An air jet blows hot solder off a robot's tip into a small box. This closes the box and carries the ring that the tip dips into.

Datum: middle of the box's rim, x right, y back.
- Box: stainless, 70 x 82 outside, walls 1.5, open on top.
- Ring: spigot 36 mm across, 5 long, with a flange of 48 above it. Its axis is at (9, -9), and it simply rests in place.
- One M3 screw comes through the right wall at y -30, 11 below the rim. There is no room for a spanner inside.
- Solder splashes and flux; dross must not escape at the rim.
- Opened for emptying about once a shift. 300 a year.

Flux and hot solder call for stainless 304, here 1.5 mm sheet, laser-cut and folded twice into a shallow channel.

Its two legs drop 17 mm inside the side walls and form a lip that dross has to climb. They have 0.4 mm of play each, as lid and box are both folded: with only 0.1 mm each, at the usual ±0.3 mm, a lid of 67.1 mm could meet an opening of 66.7. At 66.2 mm across the legs the lid comes out at 66.5 mm at most and always enters, and the legs still centre it within 0.7 mm at worst. Front and rear, the top runs out to the full 82 mm and rests on the box's end walls. These tongues, 57.2 mm wide, clear the bends but leave 1 mm slits at the corners; whether fine dross escapes there, or up the 0.4 mm gap beside each leg, is to be tested.

The right leg also solves the fastening. It lies flat behind the wall, so a self-clinching M3 nut in a 4.25 mm hole, 11 mm below the rim, takes the screw from outside. The nut's shank measures up to 4.22 mm, which a 4.2 mm hole might not admit, so the hole is cut to +0.08/0. One screw is enough, as the legs already hold the lid sideways. The nut must be the hardened kind, since an ordinary one will not press into stainless sheet.

The ring's hole is 36.4 mm, loose enough to lift the ring out for cleaning.

The model, in FreeCAD:

```python
"""Cleaner lid."""

import FreeCAD as App
import Part
from FreeCAD import Vector

UP = Vector(0, 0, 1)
LEFT = Vector(-1, 0, 0)
CLINCH_HOLE = 4.25  # +0.08/0, for an M3 self-clinching nut


def pm(half, about=0):
    return about - half, about + half


COLUMN_Y = 428
CARRIAGE_FACE = -22
HEAD_X = -154.5
PLATE_T = 10
HEAD_Y = COLUMN_Y + CARRIAGE_FACE - PLATE_T
R_AXIS = (-12.5, -59)
CLEANER_BOX, CLEANER_BOX_AT, CLEANER_T = (70, 82, 39), (-176, 346), 1.5
RING_SPIGOT = 36
RING_AT = (HEAD_X + R_AXIS[0] - CLEANER_BOX_AT[0], HEAD_Y + R_AXIS[1] - CLEANER_BOX_AT[1])


def block(x, y, z):
    """A box between the limits x, y and z."""
    return Part.makeBox(abs(x[1] - x[0]), abs(y[1] - y[0]), abs(z[1] - z[0]), Vector(min(x), min(y), min(z)))


def drill(shape, point, way, d, depth):
    return shape.cut(Part.makeCylinder(d / 2, depth, Vector(*point), way))


def corners(shape, points):
    return [e for e in shape.Edges if any(e.CenterOfMass.distanceToPoint(p) < 0.01 for p in points)]


def folded(path, thickness, radius, span):
    """A strip of sheet whose outer face follows path with the metal on its left, bent at each corner to the inside radius."""
    path = [Vector(px, min(span), pz) for px, pz in path]
    ways = [(b - a).normalize() for a, b in zip(path, path[1:])]
    lefts = [Vector(-w.z, 0, w.x) * thickness for w in ways]
    shifts = [lefts[0], *(a + b for a, b in zip(lefts, lefts[1:])), lefts[-1]]
    inner = [p + s for p, s in zip(path, shifts)]
    length = Vector(0, abs(span[1] - span[0]), 0)
    strip = Part.Face(Part.makePolygon([*path, *inner[::-1], path[0]])).extrude(length)
    strip = strip.makeFillet(radius, corners(strip, [p + length * 0.5 for p in inner[1:-1]]))
    return strip.makeFillet(radius + thickness, corners(strip, [p + length * 0.5 for p in path[1:-1]]))


LID_SCREW = (CLEANER_BOX[0] / 2, -30, 28)

x, y, t = CLEANER_BOX[0] / 2 - CLEANER_T - 0.4, CLEANER_BOX[1] / 2, CLEANER_T  # each leg has 0.4 of play, as lid and box are both folded
lid = folded([(x, -17), (x, t), (-x, t), (-x, -17)], t, t, pm(y - t - 1))
lid = lid.fuse(block(pm(x - 3 * t), pm(y), (0, t))).removeSplitter()
lid = drill(lid, (*RING_AT, 0), UP, RING_SPIGOT + 0.4, t)
lid = drill(lid, (x, LID_SCREW[1], LID_SCREW[2] - CLEANER_BOX[2]), LEFT, CLINCH_HOLE, t)

result = lid
Part.show(result)
```
